A hexagonal mirror frame of welded 6061 tube is pushed and pulled by legs at three of its corners. Three members underneath link those corners in a triangle. Design one member; we need three a year.

Measure from its middle, at the underside of the frame. The flat undersides of two frame tubes cross it at 30°; their inner edges meet its centreline 337 mm either side. A leg block stands square across each end at 372 mm, down to 29 mm below the frame. An upright rubber boot, 120 mm across, is centred 430 mm from the middle and 19 mm to the outer side. It starts 34 mm below the frame and continues down. Keep at least 20 mm from the boot.

Take 11 kN along the member, either way. It sits outdoors, in rain and ice.

The member only has to carry 11 kN along its length and be welded to 6061, so standard rectangular 6061 tube, sawn to length, is enough. In 76.2 × 63.5 mm with 6.35 mm walls it has 1,613 mm² of metal, which puts the direct stress at 7 MPa. The welds hold it by its top face, 32 mm above its axis, and about 20 mm to the outer side, so bending adds 12 and 7 MPa. The sum, 26 MPa, is still well below the 100 MPa or so at which 6061 yields beside a weld.

The wide side lies against the frame tubes and gives the fillet welds length. At 730 mm overall the top edge reaches 28 mm past each tube's inner edge on the centreline, and stops 7 mm short of the leg block.

A square end would come within 5 mm of the boot. Both ends are therefore cut at 45° through the full depth, so the underside is only 603 mm long. Where the boot begins, 34 mm down, the bevel has drawn the end back by the same amount, and the gap square to the bevel is about 28 mm.

The part in CadQuery (millimetres):

```python
"""Tie beam, along X. The origin is the middle of its section, 31.75 mm below the underside of the frame; +Z is up."""

import cadquery as cq

TIE_W = 76.2
TIE_H = 63.5
TIE_L = 730
TIE_WALL = 6.35


def make_tie_beam():
    beam = (
        cq.Workplane("YZ")
        .rect(TIE_W, TIE_H)
        .rect(TIE_W - 2 * TIE_WALL, TIE_H - 2 * TIE_WALL)
        .extrude(TIE_L / 2, both=True)
    )
    # the bevels clear the boots
    bevels = (
        cq.Workplane("XZ")
        .polyline([
            (-TIE_L / 2, TIE_H / 2),
            (TIE_H - TIE_L / 2, -TIE_H / 2),
            (TIE_L / 2 - TIE_H, -TIE_H / 2),
            (TIE_L / 2, TIE_H / 2),
        ])
        .close()
        .extrude(TIE_W, both=True)
    )
    return beam.intersect(bevels, clean=True)


result = make_tie_beam()
```
